This piece joins a toy truck's body to its lifting arm. Origin: middle of the upper hinge; x right, y rearward, z up, in mm.

- Hinge pin, 5 mm, along x, between arm cheeks at x=±31.5.
- A lower half meets it at z=0. Its three 5.2 mm bosses for 2.6x8 screws stand 1.2 proud at (0,−9.5), (0,12), (−20,7.3).
- The body's carrier lies on top at z=38, with 2.6 mm tapping screws at (±20,−8), (±20,16).
- The arm's end, 24 from the axis, swings from below to 80 degrees toward the front.
- Two lamp wires enter at the right, y=8, z=0. Their 5.8x4.5 plug leaves through the top at (14.5,3).
- A link keeps the body level. Its pin, in the lower half, is 13.8 behind the hinge, and it pulls at x=-35.
- 20 N on the body's nose, 176 ahead, loads the link with 20 x 176 / 13.8 = 255 N and presses this piece on the pin with 275 N. The link pulls outside the left wall, so that wall takes 294 N and the right one lifts with 19 N.
- Visible; 50,000 a year.

It is a visible box that spreads the body's load to a pin, so an ABS moulding with a 1.8 mm skin.

The sides are 62 mm apart at the seam, which leaves 0.5 mm to each cheek. In side view it is a circle of 23.5 mm radius round the hinge, inside the arm's 24 mm, that runs up to a top from y = -16 to 22, flat from -13 to 19 between its 3 mm corners.

The seam lies on the hinge axis, so the pin's bore and the wire hole are half rounds and the mould needs no slide. On the left, where the load goes, the wall is thickened to 4.6 mm: 294 / (4.6 x 5) = 12.8 MPa.

Three hollow posts take the lower half's bosses, which locate it, and sink the screws deep inside, driven from above before the carrier covers them. Four bosses under the top hold the carrier. An 8 mm hole passes the plug, whose diagonal is 7.3 mm.

The part in CadQuery (millimetres):

```python
"""Upper knuckle."""

from math import acos, atan2, cos, degrees, dist, radians, sin, tan
import cadquery as cq

SKIN = 1.8
DRAFT, PIN_DRAFT = 1, 0.6
PLAY = 0.2
SCREW = 2.6
PILOT = 2.1
SPIGOT, WELL_FLOOR = 1.2, 1.6  # a boss enters its well by SPIGOT and so locates the two halves


def polar(r, angle, at=(0, 0)):
    return at[0] + r * cos(radians(angle)), at[1] + r * sin(radians(angle))


def bearing_of(a, b):
    return degrees(atan2(b[1] - a[1], b[0] - a[0]))


UPPER_PIN_D = 5
KNUCKLE_HALF, KNUCKLE_R, NECK = 31, 23.5, 38
KNUCKLE_SCREWS, WIRE_HOLE, WIRE_HOLE_D = [(0, -9.5), (0, 12), (-20, 7.3)], (14.5, 3), 8  # the hole passes the lamps' plug
CARRIER_SCREWS = [(x, y) for x in (-20, 20) for y in (-8, 16)]


def hull(plane, *circles):
    """A taut band round circles (x, y, r), given anticlockwise."""
    pairs = list(zip(circles, circles[1:] + circles[:1]))
    normals = [bearing_of(a, b) - degrees(acos((a[2] - b[2]) / dist(a[:2], b[:2]))) for a, b in pairs]
    band = cq.Workplane(plane).moveTo(*polar(circles[0][2], normals[-1], circles[0]))
    for (a, b), before, n in zip(pairs, normals[-1:] + normals[:-1], normals):
        middle = before + (n - before) % 360 / 2
        band = band.threePointArc(polar(a[2], middle, a), polar(a[2], n, a)).lineTo(*polar(b[2], n, b))
    return band.close()


def pegs(points, d, z0, z1, draft=PIN_DRAFT):
    """Round pegs, d across at z0, that taper toward z1."""
    h = abs(z1 - z0)
    start, way = cq.Vector(0, 0, z0), cq.Vector(0, 0, z1 - z0)
    if draft:
        peg = cq.Solid.makeCone(d / 2, d / 2 - h * tan(radians(draft)), h, start, way)
    else:
        peg = cq.Solid.makeCylinder(d / 2, h, start, way)
    return cq.Workplane("XY").pushPoints(points).eachpoint(lambda loc: peg.moved(loc), True)


def knuckle_body(w):
    r, past = KNUCKLE_R - w, 3 * (0 < w < SKIN)
    half, slope = KNUCKLE_HALF - w, tan(radians(DRAFT))
    low, high = half + past * slope, half - 45 * slope
    ends = (
        cq.Workplane("XZ")
        .polyline([(-low, -past), (low, -past), (high, 45), (-high, 45)])
        .close()
        .extrude(30, both=True)
    )
    side = hull("YZ", (0, 0, r), (22 - 3, NECK - 3, 3 - w), (-16 + 3, NECK - 3, 3 - w))
    return side.extrude(40, both=True).intersect(ends)


def knuckle_half():
    grow = NECK * tan(radians(PIN_DRAFT))
    x0, x1 = -KNUCKLE_HALF, 4.6 - KNUCKLE_HALF
    rib = (
        cq.Workplane("XZ")
        .polyline([(x0, 0), (x1, 0), (x1 + grow, NECK), (x0, NECK)])
        .close()
        .extrude(10, both=True)
        .intersect(
            cq.Workplane("YZ")
            .polyline([(-6, 0), (6, 0), (6 + grow, NECK), (-6 - grow, NECK)])
            .close()
            .extrude(-40)
        )
        .intersect(knuckle_body(SKIN / 2))
    )
    return (
        knuckle_body(0)
        .cut(knuckle_body(SKIN))
        .union(rib)  # takes the link's pull
        .cut(cq.Workplane("YZ").circle((UPPER_PIN_D + 0.1) / 2).extrude(40, both=True))
        .cut(cq.Workplane("YZ", origin=(20, 8, 0)).circle(5 / 2).extrude(20))  # for the lamp wires
    )


def wells(body, points, face):
    """Hollow posts from an outer face to the seam: a socket for the boss, a floor, and the screw's head sunk behind it."""
    return (
        body.union(pegs(points, 2 * SCREW + 3.2, 0, face - 1, -PIN_DRAFT))
        .cut(pegs(points, 2 * SCREW + 0.6, SPIGOT + WELL_FLOOR, face + 2, -PIN_DRAFT))
        .cut(pegs(points, SCREW + 0.3, 0, face, 0))
        .cut(pegs(points, 2 * SCREW + PLAY, SPIGOT, 0, -5))
    )


def bosses(body, points, root, tip):
    """Screw bosses with cored pilot holes and a lead-in."""
    return (
        body.union(pegs(points, 2 * SCREW, tip, root, -PIN_DRAFT))
        .cut(pegs(points, PILOT, tip, root + 3))
        .cut(pegs(points, SCREW, tip, tip + 0.5, 35))
    )


result = knuckle_half()
result = wells(result, KNUCKLE_SCREWS, NECK)
result = bosses(result, CARRIER_SCREWS, NECK - SKIN, NECK - 8)
result = result.cut(pegs([WIRE_HOLE], WIRE_HOLE_D, NECK - SKIN, NECK, 0))
```
